Design the housing for a dry cabinet's gas and control parts. It is filled and leak-tested on the bench, then hung on the cabinet's side wall.

- Wall: four M4 studs, 240 mm apart lengthwise and 135 mm in height. From the lower front stud, 12.5 mm holes for cable and gas lie 62 and 101 mm back, both 39 mm up.
- Facing forward: two flowmeters side by side, each 28 wide and 104 high, with M12 ports 76 apart; above them a 66 x 96 mm controller with display and three 10 mm keys.
- Gas parts, front to back: meter port 22 mm, valve 78, tee 42, regulator 46, inlet 22, with 30 mm of free tube between neighbours.
- At the rear: gas inlet (M12) and a snap-in mains inlet for 1 mm sheet, cut-out 27.5 x 47.5 mm.
- Under the top: a 12 V power supply, 62.5 x 51 x 28 mm.
- Screws: controller four M3, 56 x 86 mm apart; valve two M4, 26 mm apart lengthwise; power supply two M3, 39 mm apart lengthwise.
- Contents weigh about 0.8 kg and include 110 V parts, which need earthing.
- Room: 80 mm out from the wall, cover included.
- Service from the outer side.
- 300 a year.

At 300 a year I want no dedicated tooling, so the box is a tray of 1 mm DC01, laser cut, folded on four sides and powder coated. The mains inlet's snaps also call for 1 mm sheet. The tray's floor goes against the wall and its open side faces out, so everything is reached by taking off one cover.

The length is the gas line's: 22 + 78 + 42 + 46 + 22 mm of parts and four gaps of 30 mm make 330 mm. The height of 260 mm takes the controller above the meters. The depth is 78.5 mm, since two 28 mm meters at 44 mm pitch need 72 mm.

The front wall has the meters' four 12.5 mm port holes, the display's window and 10.8 mm key holes, which leave 0.4 mm round each cap. The rear wall takes gas and mains.

The floor has 4.5 mm holes for the wall's studs, two 12.5 mm holes that match the wall's, and seats for three earth studs, which are masked from the coat. Top and bottom walls take clinch nuts for the cover's screws.

CAD program (CadQuery, mm):

```python
"""Gas box. The origin is its lower front corner on the wall: -x points out from the wall, -y to the rear, +z up.
The lower front stud lies at y = -45, z = 55."""

import cadquery as cq

T = 1
BEND_R, RELIEF = 0.8, 2.5 * T  # inside radius, in thicknesses; from a bend's outer face to the end of its relief
CLEAR_M3 = 3.4
CLEAR_M4 = 4.5
CLEAR_M12 = 12.5
CLINCH_M4 = 5.4
STUD_M4 = 4
STANDOFF_M3 = 4.2
BOX_W = 79
BOX_D = 330
BOX_H = 260
BOX_STUDS = [(y, z) for y in (-45, -285) for z in (55, 190)]
COVER_SCREWS, COVER_SCREW_X = (-40, 40 - BOX_D), -71
FITTING_GAP = 30
HIGH_X, LOW_X, IN_Z, OUT_Z = -18, -62, 18, 94  # the two gas lines, and the meters' lower and upper ports
NOZZLE = 22
VALVE_L = 40
VALVE_SCREWS = (-13, 13)
PORT_FITTING = 19
VALVE_Y = -NOZZLE - FITTING_GAP - PORT_FITTING - VALVE_L / 2
BULKHEAD_Y, GLAND_Y = -146, -107
BOARD_X = -40
BOARD_Z = 175
BOARD_HOLES = (56, 86, 2, 2)
DISPLAY = (50, 19)
DISPLAY_Y = 26
KEYS = (-16, 0, 16)
KEY_Y = -32
KEY_CAP = 10
SUPPLY_Y, SUPPLY_SCREWS, INLET_CUT, INLET_Z = -200, (-19.5, 19.5), (27.5, 47.5), 160
BOX_EARTHS = [(y, 140) for y in (-260, -240, -220)]
MOUNT_HOLE = (7.9, 4.75)
TIE_MOUNTS = ((-165, 179, 0), (-75, 179, 0), (-60, 125, 90), (-220, 105, 90))


def tray(w, d, h):
    """Four flanges folded up from z = 0. The corners are relieved; the welds that shut them aren't drawn"""
    up = (True, True, False)
    outside = cq.Workplane("XY").box(w, d, h, centered=up).faces("<Z").edges().fillet((BEND_R + 1) * T)
    inside = (
        cq.Workplane("XY", origin=(0, 0, T))
        .box(w - 2 * T, d - 2 * T, h - T, centered=up)
        .faces("<Z")
        .edges()
        .fillet(BEND_R * T)
    )
    corners = cq.Workplane("XY").rarray(w, d, 2, 2)
    reliefs = corners.rect(2 * RELIEF, 2 * RELIEF).extrude(RELIEF)
    # above the reliefs the flanges nearly meet
    gaps = cq.Workplane("XY").rarray(w, d, 2, 2).rect(2.4 * T, 2.4 * T).extrude(h)
    return outside.cut(inside).cut(reliefs).cut(gaps)


box = tray(BOX_H, BOX_D, BOX_W - 0.5).rotate((0, 0, 0), (0, 1, 0), -90).translate((0, -BOX_D / 2, BOX_H / 2))

# base
base_holes = (
    cq.Workplane("YZ")
    .pushPoints(BOX_STUDS)
    .circle(CLEAR_M4 / 2)
    .pushPoints(BOX_EARTHS)
    .circle(STUD_M4 / 2)
    .pushPoints([(BULKHEAD_Y, OUT_Z), (GLAND_Y, OUT_Z)])
    .circle(CLEAR_M12 / 2)
    .extrude(-T)
)
box = box.cut(base_holes)
for y, z, turn in TIE_MOUNTS:
    mount = cq.Workplane("YZ", origin=(0, y, z)).transformed(rotate=(0, 0, turn)).rect(*MOUNT_HOLE).extrude(-T)
    box = box.cut(mount)

# front
front_holes = (
    cq.Workplane("XZ")
    .pushPoints([(x, z) for x in (HIGH_X, LOW_X) for z in (IN_Z, OUT_Z)])
    .circle(CLEAR_M12 / 2)
    .center(BOARD_X, BOARD_Z)
    .rarray(*BOARD_HOLES)
    .circle(STANDOFF_M3 / 2)
    .pushPoints([(x, KEY_Y) for x in KEYS])
    .circle(KEY_CAP / 2 + 0.4)
    .extrude(T)
)
display = (
    cq.Workplane("XZ", origin=(BOARD_X, 0, BOARD_Z + DISPLAY_Y))
    .rect(*DISPLAY)
    .extrude(T)
    .edges("|Y")
    .fillet(1)
)
box = box.cut(front_holes).cut(display)

# rear
rear_hole = cq.Workplane("XZ", origin=(LOW_X, -BOX_D, IN_Z)).circle(CLEAR_M12 / 2).extrude(-T)
inlet = (  # IEC 60320 C14 inlet with switch and fuse
    cq.Workplane("XZ", origin=(BOARD_X, -BOX_D, INLET_Z))
    .rect(*INLET_CUT)
    .extrude(-T)
    .edges("|Y")
    .fillet(1)
)
box = box.cut(rear_hole).cut(inlet)

valve_holes = (
    cq.Workplane("XY")
    .pushPoints([(HIGH_X, VALVE_Y + y) for y in VALVE_SCREWS])
    .circle(CLEAR_M4 / 2)
    .extrude(T)
)
supply_holes = (
    cq.Workplane("XY", origin=(0, 0, BOX_H))
    .pushPoints([(BOARD_X, SUPPLY_Y + y) for y in SUPPLY_SCREWS])
    .circle(CLEAR_M3 / 2)
    .extrude(-T)
)
cover_holes = (
    cq.Workplane("XY")
    .pushPoints([(COVER_SCREW_X, y) for y in COVER_SCREWS])
    .circle(CLINCH_M4 / 2)
    .extrude(BOX_H)
)
box = box.cut(valve_holes).cut(supply_holes).cut(cover_holes)

result = box
```
